Steers the pawl of a chainsaw starter, and keeps the rotor on its post.

- Datum: the post's axis. The post has a groove 8 mm across and 1.5 mm wide; the post itself is 9.9 mm.
- A washer 16 mm across lies on the groove's inner side and must not come off.
- The clip must lag behind the turning rotor by light friction, about 18 N·mm, then slip for the rest of the pull. The same happens in reverse on the return.
- Pawl: a 3 mm peg, 2.6 mm long, moves outward from 13.6 to 19.1 mm from the axis while the rotor gains 55° on the clip. The clip must force the peg both ways and hold it in when parked.
- Room: radius 26 mm. The pawl's underside lies 0.35 mm inward of the washer's free face.
- Grease, dust, wet, -30 to 70 °C.
- 50,000 a year, fitted by hand from the side or the end.

Friction, steering and retention can all come from one bent wire. Stainless 301 spring wire, 1.4 mm thick, fits the 1.5 mm groove and doesn't rust.

The wire is a flat hairpin. Its two ends form jaws that reach past the post's widest point, so they hold by themselves, and flared tips help them over it. With a grip of 13 N, the drag is about 2 × 13 × 0.17 × 4 = 18 N·mm, to be measured.

On the post, the jaws follow the 8 mm groove. A clip bent to just that shape would only touch it, grip with 0 N and steer nothing. So the program draws the free clip, with the jaws about 2 mm closer together across the post, and it springs open to the fitted shape. That is the bending of the whole hairpin under 13 N: 13 × 5,800 / (190,000 × 0.189) = 2.1 mm, where 5,800 mm³ sums the wire's length times its squared distance from the line of the grip. The measured drag then sets the final gap.

On the post, the two legs run side by side as a track, 3.4 mm clear for the 3 mm peg. The track's centreline passes 13.6 mm from the axis. The parked peg lies 2° past that nearest point, in the clip's knee. The bend there leaves the peg a lever of about 3 mm to turn the clip, so it is the drag that holds it. The weight of the 2 g pawl on that lever and of the 1 g clip, centred about 9 mm from the axis, can turn the clip with 0.02 × 3 + 0.01 × 9 = 0.15 N·mm at most. The drag is 18 / 0.15 = 120 times that, which shaking doesn't reach. The closed loop leaves 1.1 mm of extra track for the pawl to give under load. All bends lie in one plane, so a wire former makes the clip.

The part in CadQuery (millimetres):

```python
"""Spring clip, drawn free, with its first jaw in place on the post; the other springs about 2 mm outward to fit."""

from math import acos, asin, cos, degrees, radians, sin, tan
import cadquery as cq

groove_d = 8
pivot_x = 15
pawl_folded = 115
pawl_swing = 60
peg_at = 6
wire_d, track_half, kink_r, knee_r, neck_angle, jaw_angle, mouth_angle = 1.4, 2.4, 2.1, 4.5, -25, 120, 30
track_spare = 1.1  # the loaded pawl gives, and carries its peg further along the track
grip = 13  # newtons between the jaws on the post; the measured drag sets it
stiffness = 190000 * radians(180) * wire_d ** 4 / 64  # of the wire in bending, N mm2
park_angle = -2  # the folded pawl's peg parks in the clip's knee, so far past the nearest point of the track's line; the clip's friction holds it there


def polar(length, angle):
    return cq.Vector(length * cos(radians(angle)), length * sin(radians(angle)), 0)


def slope(angle):
    return tan(radians(angle))


peg_in, peg_out = (cq.Vector(pivot_x, 0, 0) + polar(peg_at, pawl_folded - a) for a in (0, pawl_swing))
track_r = peg_in.Length * cos(radians(park_angle))
out_angle = degrees(acos(track_r / peg_out.Length))


def bent(start, heading, steps):
    """A flat path of straights (length) and bends (angle, radius); a positive angle turns left."""
    at = start
    path = cq.Workplane("XY").moveTo(at.x, at.y)
    for step in steps:
        if isinstance(step, tuple):
            angle, radius = step
            middle = at + polar(2 * radius * sin(radians(abs(angle) / 4)), heading + angle / 4)
            at = at + polar(2 * radius * sin(radians(abs(angle) / 2)), heading + angle / 2)
            path = path.threePointArc((middle.x, middle.y), (at.x, at.y))
            heading += angle
        else:
            at = at + polar(step, heading)
            path = path.lineTo(at.x, at.y)
    return path.wire()


def clip_bends():
    """The hairpin on the post, from tip to tip: jaw, neck, knee and track, round the loop and back."""
    jaw_r = (groove_d + wire_d) / 2
    kink = degrees(asin((track_half + kink_r) / (jaw_r + kink_r)))
    knee, knee_x = 90 - neck_angle, track_r / cos(radians(neck_angle))
    cut = knee_r * slope(knee / 2)
    neck = knee_x - cut - (jaw_r + kink_r) * cos(radians(kink))
    track = track_r * (slope(out_angle) - slope(neck_angle)) - cut + track_spare
    flare = (90 - jaw_angle - mouth_angle, kink_r)
    jaw = [1.5, flare, (jaw_angle - kink, jaw_r), (kink - 90, kink_r), neck]
    start = polar(jaw_r + kink_r, -jaw_angle) + polar(-1.5, mouth_angle) + polar(kink_r, mouth_angle + 90)
    return start, mouth_angle, [*jaw, (knee, knee_r + track_half), track, (180, track_half), track, (-knee, knee_r - track_half), *jaw[::-1]]


def free_bends(start, heading, steps):
    """The same steps before the jaws are sprung open: the grip bends each piece by its mean distance from the line across the jaws."""
    at, free = start, []
    for step in steps:
        angle, radius = step if isinstance(step, tuple) else (0, 0)
        length = radians(abs(angle)) * radius if angle else step
        middle, end = (
            at + polar(2 * radius * sin(radians(abs(angle) * part / 2)) if angle else length * part, heading + angle * part / 2)
            for part in (0.5, 1)
        )
        lever = (at.x + 4 * middle.x + end.x) / 6
        if lever > 0:  # the tips, past that line, carry no load
            turn = angle + degrees(grip * lever * length / stiffness)
            step = (turn, length / radians(abs(turn)))
        free.append(step)
        at, heading = end, heading + angle
    return free


start, heading, steps = clip_bends()
path = bent(start, heading, free_bends(start, heading, steps))
clip = (
    cq.Workplane(cq.Plane(origin=start, xDir=(0, 0, 1), normal=polar(1, heading)))
    .circle(wire_d / 2)
    .sweep(path, transition="transformed")
)

result = clip
```
